A lift motor on a drone's tail needs a plate to stand on. The plate also has to draw heat out of the motor's base.

Everything is centred on the motor's axis. The motor is 42 mm in diameter, with four M3 threads, 4.5 deep, on a 19 mm circle at 45° to the boom. Its shaft clip needs an 8 mm hole. Keep it light, since mass on the tail upsets the balance.

From below come two M3 × 35 bolts, 18 mm to either side of the axis. Each passes a 0.5 mm washer and a 31 mm spacer, and the plate rests on the spacers. There is no room for nuts above, because the motor is there.

Thrust reaches 28 N, torque 0.5 N·m. Crews undo the two bolts to change the motor. Yearly need: 300.

With no room for nuts, the plate itself must hold the threads, and it must conduct heat. Both call for aluminium; I use 6061-T6, anodised. The plate is a plain disc, so it is turned and parted from bar, then drilled and tapped in a jig.

Screw lengths set the 4 mm thickness. The bolts reach 35 − 31.5 = 3.5 mm into it, which stays short of the motor. From below, M3 × 8 screws pass through it and enter the motor by 4 mm of the 4.5 available.

The diameter is 42 mm, like the motor's. That leaves 1.5 mm of metal outside the tapped holes.

Eight 7 mm holes on a 32 mm circle take about 3 g off the plate. They are spaced at 36°, and the two places in line with the bolts stay solid. Stress is no concern: 14 N at each bolt, 11 mm from the motor's screws, gives about 3 MPa.

The model, in build123d:

```python
"""Rear motor plate. Takes the motor's screws and its heat."""

import math
from build123d import *

SIDES = (1, -1)  # left, right
CLIP_HOLE = 8  # room for the clip on the motor's shaft
MOTOR_D = 42
MOTOR_HOLES = [(19 / 2 * math.cos(math.radians(a)), 19 / 2 * math.sin(math.radians(a))) for a in (45, 135, 225, 315)]  # M3 on a 19 circle
EAR_X = 18
MOTOR_PLATE_T, PLATE_VENT_D = 4, 7
PLATE_VENTS = [(16 * math.cos(math.radians(a)), 16 * math.sin(math.radians(a))) for a in range(0, 360, 36) if a % 180]
M3_HOLE = 3.2


def holes(places, d):
    with Locations(*places):
        Circle(d / 2, mode=Mode.SUBTRACT)


with BuildPart() as plate:
    with BuildSketch():
        Circle(MOTOR_D / 2)
        holes([(0, 0)], CLIP_HOLE)
        holes(MOTOR_HOLES, M3_HOLE)
        holes([(side * EAR_X, 0) for side in SIDES], 3)  # M3
        holes(PLATE_VENTS, PLATE_VENT_D)
    extrude(amount=MOTOR_PLATE_T)

result = plate.part
```
